On a small toy car, this piece stops a plain 2 mm steel axle, which may be up to 0.026 mm under size, from sliding through its bearing, a 2.15 mm hole in a thin steel bracket. With the bracket's outer face as datum, it sits 0.5 mm away and turns with the axle; the wheel's hub begins 8.7 mm out on the car's right and 11.1 mm out on its left. It may touch the bracket while running, and the drive has only millinewtons to spare. A child can push the wheel inward with 15 N. Parents push it on by hand, with no tools and no thought for which way round it goes. A year's supply is 300,000.

A press fit needs no groove in the axle and no tool. HDPE stretches over the steel without cracking: the middle of the bore is 1.92 mm, so it is 0.08 mm tight, a stretch of about 4 per cent. Chamfers of 0.3 mm at both ends start it on the axle.

The body is 5 mm across. A boss of 3.2 mm stands 0.3 mm proud on each face, so only a small ring near the axle can rub on the bracket, where friction has the least lever. With both faces alike, it can't be fitted the wrong way round.

Grip alone can't take the push. From a short collar, with 1.8 mm of bore on the axle, I expect 30 to 60 N at nominal size when new, but polyethylene relaxes and may keep only half. At the low end that just equals the 15 N push. But the moulded bore varies by ±0.032 mm, and with the thinnest axle the loosest collar is only 0.022 mm tight: it would grip with 8 to 17 N when new and 4 to 8 N when aged, and could miss the push by 11 N.

A smaller bore would hold, but not suit bare fingers: to keep 15 N when aged, even the loosest collar could take 60 N to fit, on a ledge 1.5 mm wide, and the tightest more.

So the collar reaches outward until it meets the wheel's hub: 8.2 mm long on the right and 10.6 mm on the left, the longer one in its own colour. The hub backs it, and the 15 N passes straight from wheel to bracket, without any grip. It presses on a ring from 2.75 to 3.2 mm across, 2.1 mm², with 7 N/mm², about a third of what HDPE bears.

Only 0.5 mm in the middle of the bore is 1.92 mm, to turn the collar with the axle; the rest opens to 2.15 mm. Even the loosest collar, when aged, holds there with 1 to 2 N, far more than the drive's millinewtons. With 1.8 mm of grip the tightest collar, at 0.112 mm, would take up to 84 N to fit; with 0.5 mm that falls to about 23 N.

The colours matter. A long collar on the right shows at once, since the wheel won't go home, but a short one on the left could slide 2.4 mm before the hub stops it. The program builds both lengths; its result is the right one. Aged samples still have to be tested, with the widest bores on the thinnest axles.

CAD program (CadQuery, mm):

```python
"""Collar. The face toward the bracket is on z = 0, 0.5 mm out from the bracket's outer face; z points outward along the axle."""

import cadquery as cq

LEAD_IN = 0.3  # chamfer at both ends of the bore
COLLAR_D = 5
COLLAR_RIGHT_L = 8.2  # with its bosses; it reaches the wheel's hub, which backs it
COLLAR_LEFT_L = 10.6  # the hub is further out on the left
COLLAR_BOSS_D = 3.2  # on both faces; only this ring touches a bracket
COLLAR_BOSS_H = 0.3
COLLAR_EDGE = 0.15
COLLAR_BORE = 1.92  # 0.08 tight on the axle
COLLAR_SEAT_L = 0.5  # only this much of the bore grips, in the middle, where the mould's two core pins meet
COLLAR_MOUTH_D = 2.15  # the rest of the bore clears the axle


def make_collar(length):
    mouth_l = (length - COLLAR_SEAT_L) / 2
    boss = cq.Workplane("XY").circle(COLLAR_BOSS_D / 2).extrude(length)
    return (
        cq.Workplane("XY")
        .workplane(offset=COLLAR_BOSS_H)
        .circle(COLLAR_D / 2)
        .extrude(length - 2 * COLLAR_BOSS_H)
        .edges("%CIRCLE")
        .fillet(COLLAR_EDGE)
        .union(boss)
        .faces(">Z")
        .workplane()
        .cboreHole(COLLAR_BORE, COLLAR_MOUTH_D, mouth_l)
        .faces("<Z")
        .workplane()
        .hole(COLLAR_MOUTH_D, mouth_l)
        .faces("<Z or >Z")
        .edges(cq.selectors.RadiusNthSelector(0))
        .chamfer(LEAD_IN)
    )


left_collar = make_collar(COLLAR_LEFT_L)  # a piece of its own, in its own colour
result = make_collar(COLLAR_RIGHT_L)
```
